In a servo drive, a power board at 540 V or more faces an earthed aluminium chassis 13 mm away, with its parts toward the metal. This piece keeps them apart if something comes loose or bends.

Positions on the chassis are y (from the drive's front) and z (from its underside).

- The chassis is flat from y 100, where a window ends, to y 166, and from z 22 to z 149. Posts, screw holes and a lead hole lie beyond.
- A power module must touch the metal directly, on a raised pad from y 101 to 139 and z 33.5 to 122.5, its corners rounded by 3.
- It has to stay in place for the drive's life, in warm moving air, and must not feed a fire.
- It takes no load.
- 10,000 a year.

With no load to carry, a film is enough. I use 0.5 mm flame-retardant polycarbonate, cut on a steel-rule die and stuck to the chassis, so it needs no holes or screws and takes almost none of the 13 mm gap.

It covers y 101 to 160 and z 24 to 148, inside the flat area and clear of posts and lead hole.

The module's pad has to stay bare. The cut-out leaves 0.3 round it, so the film can't creep under the module and spoil its contact. The pad starts at y 101, right at the sheet's front edge, so the cut-out is open there and the sheet becomes a C. Its arms are 9 and 25 wide, and its back 21.

All corners are rounded by 3: a sharp inner corner would be where film tears when it is peeled off its backing.

The part in CadQuery (millimetres):

```python
"""Insulating sheet. X is the chassis's y and Y its z; the face at Z = 0.5 is the one stuck to the chassis."""

import cadquery as cq

FIN_Y = 120
MODULE_AT = (FIN_Y, 78)
MODULE = (34, 85, 5.7)


def box_corners(u, v):
    return [(u[0], v[0]), (u[1], v[0]), (u[1], v[1]), (u[0], v[1])]


PAD = (MODULE[0] + 4, MODULE[1] + 4)
SHEET_Y, SHEET_Z, SHEET_T = (MODULE_AT[0] - PAD[0] / 2, 160), (24, 148), 0.5

window = (
    cq.Workplane("XY")
    .center(MODULE_AT[0] - 1, MODULE_AT[1])
    .rect(PAD[0] + 2.6, PAD[1] + 0.6)
    .extrude(SHEET_T)
)

sheet = (
    cq.Workplane("XY")
    .polyline(box_corners(SHEET_Y, SHEET_Z))
    .close()
    .extrude(SHEET_T)
    .cut(window)
    .edges("|Z")
    .fillet(3)
)

result = sheet
```
